- Takes current from the two outer wheels on one side of a model tender.
- Datum: middle between those wheels x = 0, rail top z = 0; mm.
- Mounting face: underside of a plastic deck at z 7.1, with two 0.7 studs at x ±4. A 1 mm hole through the deck at x -1.8 brings the lead, which is soldered on first.
- Wheels: axles at x ±14.8; directly below the strip's line, the treads' tops are at z 6.15.
- A third wheel between them, at x 1.4, can rise to z 6.35. It needn't be touched.
- Each outer wheel carries only about 0.05 N and has no drive, so the contact must not stop it turning.
- Current: 0.1 A. Yearly number: 20,000; left and right should be the same piece.

The light wheels set the limit: a contact that presses as hard as the rail does could hold them still. I aim for 0.02 N, well under the 0.05 N on each wheel.

So soft a spring has to be long and thin. The strip is stamped from phosphor bronze, 0.12 mm thick and 0.8 mm wide. Each end runs about 9.6 mm from its bend to the wheel, which gives 0.04 N/mm. A bend of 0.5 to 0.6 mm then makes about 0.02 N, and small errors in height hardly change it. The tool bends the ends about 3.5 degrees further than the 5 degrees at which they sit.

The middle stays flat against the deck, clear of the third wheel. Its two 0.8 mm holes go over the studs, which are staked hot. The strip widens to 1.35 mm round them, so that the metal doesn't get too narrow.

Both ends are alike, so one piece fits either side.

CAD program (CadQuery, mm):

```python
"""Tender pickup, drawn as it sits on the wheels. z = 0 is the deck's underside, 7.1 above the rail top; x is as in the brief."""

import math

import cadquery as cq

SIDES = (-1, 1)  # the strip's two ends
PICKUP_T = 0.12
STUD_HOLE = 0.8
WIPER_W = 0.8
WIPER_STUD = 4
WIPER_ROOT = 5.2
WIPER_L = 10.5
WIPER_R = 1
WIPER_ANGLE = 5


def flange(plane, radius, t, angle, leg, width):
    """A bend and its leg: the strip arrives along the plane's x with its inner face on y = 0, turns toward +y, and is `width` wide along z."""

    def on_bend(r, degrees):
        a = math.radians(degrees)
        return (r * math.sin(a), radius - r * math.cos(a))

    return (
        cq.Workplane(plane)
        .moveTo(0, -t)
        .threePointArc(on_bend(radius + t, angle / 2), on_bend(radius + t, angle))
        .polarLine(leg, angle)
        .polarLine(t, angle + 90)
        .polarLine(leg, angle + 180)
        .threePointArc(on_bend(radius, angle / 2), (0, 0))
        .close()
        .extrude(width)
    )


def strip_flat(length, width, t, holes):
    centres = [(x, 0) for x in holes]
    strip = cq.Workplane("XY").rect(length, width).extrude(-t)
    eyes = cq.Workplane("XY").pushPoints(centres).circle((STUD_HOLE + 0.55) / 2).extrude(-t)
    studs = cq.Workplane("XY").pushPoints(centres).circle(STUD_HOLE / 2).extrude(-t)
    return strip.union(eyes).cut(studs)


# its ends are bent further than they sit, and press with 0.02 N, which the wheels' grip on the rail overcomes
pickup = strip_flat(2 * WIPER_ROOT, WIPER_W, PICKUP_T, (-WIPER_STUD, WIPER_STUD))
for s in SIDES:
    plane = cq.Plane(origin=(s * WIPER_ROOT, -s * WIPER_W / 2, -PICKUP_T), xDir=(s, 0, 0), normal=(0, s, 0))
    pickup = pickup.union(flange(plane, WIPER_R, PICKUP_T, WIPER_ANGLE, WIPER_L, WIPER_W))

result = pickup
```
